Behind the blade of a tile saw, water and grit fly off to the rear, and this piece must stop them yet let the stone pass. It hangs from an upright face on the guard, 166 mm behind the spindle, that reaches from the blade's plane to 24 mm left of it and from 2 to 18 mm above the spindle's axis, with its upper and lower edges rounded to 5 mm so that only 7 to 13 mm is flat, on two 4.2 mm screws 6.5 and 17.5 mm left and 10 mm up. The table is 122 mm below the axis and stone up to 70 mm thick lies on it; the guard tilts by 45 degrees about a line 57 mm left and 9 mm above the axis, and when opened its hinged half comes to rest against this piece. It is always wet, and 4,000 are needed a year.

Stone up to 70 mm thick has to push through, so the flap must bend and spring back. It is compression moulded in EPDM rubber, which stands water and weather.

It is 84 mm wide, 42 mm to each side of the blade, and 3 mm thick. It ends 102 mm below the spindle, 20 mm above the table, so thin tiles pass under it untouched and thicker ones lift it.

The mounting face is only 24 mm wide and lies to one side, so a plain sheet would curl at its free edges. Ribs 1.5 mm high run across the rear at 6 mm pitch. They stiffen the width, while the thin strips between them still let the flap bend backwards. Small studs line both edges of the front.

Full width has a price. With the guard at 45 degrees, the lower right corner would reach about 16 mm below the table's face, so it brushes the table on bevel cuts. Rubber tolerates that, and it will wear there.

The model, in CadQuery:

```python
"""Splash flap.

x = 0 is the mounting face, 166 mm behind the spindle, and +x points to the rear;
y counts to the left from the blade's plane, z up from the spindle's axis.
"""

import cadquery as cq

FLAP_SCREWS = [(6.5, 10), (17.5, 10)]


def flap_body():
    plate = (
        cq.Workplane("YZ")
        .center(0, -42)
        .rect(84, 120)
        .extrude(3)
        .edges("|X")
        .fillet(4)
    )
    ribs = (
        cq.Workplane("YZ", origin=(3, 0, 0))
        .pushPoints([(0, z) for z in range(-96, 0, 6)])
        .rect(82, 3)
        .extrude(1.5, taper=10)
    )
    studs = (
        cq.Workplane("ZY")
        .pushPoints([(z, y) for z in range(-96, 0, 6) for y in (-38, 38)])
        .rect(3, 3)
        .extrude(1.5, taper=10)
    )
    return plate.union(ribs).union(studs)


screw_holes = cq.Workplane("YZ").pushPoints(FLAP_SCREWS).circle(4.4 / 2).extrude(3)
flap = flap_body().cut(screw_holes)

result = flap
```
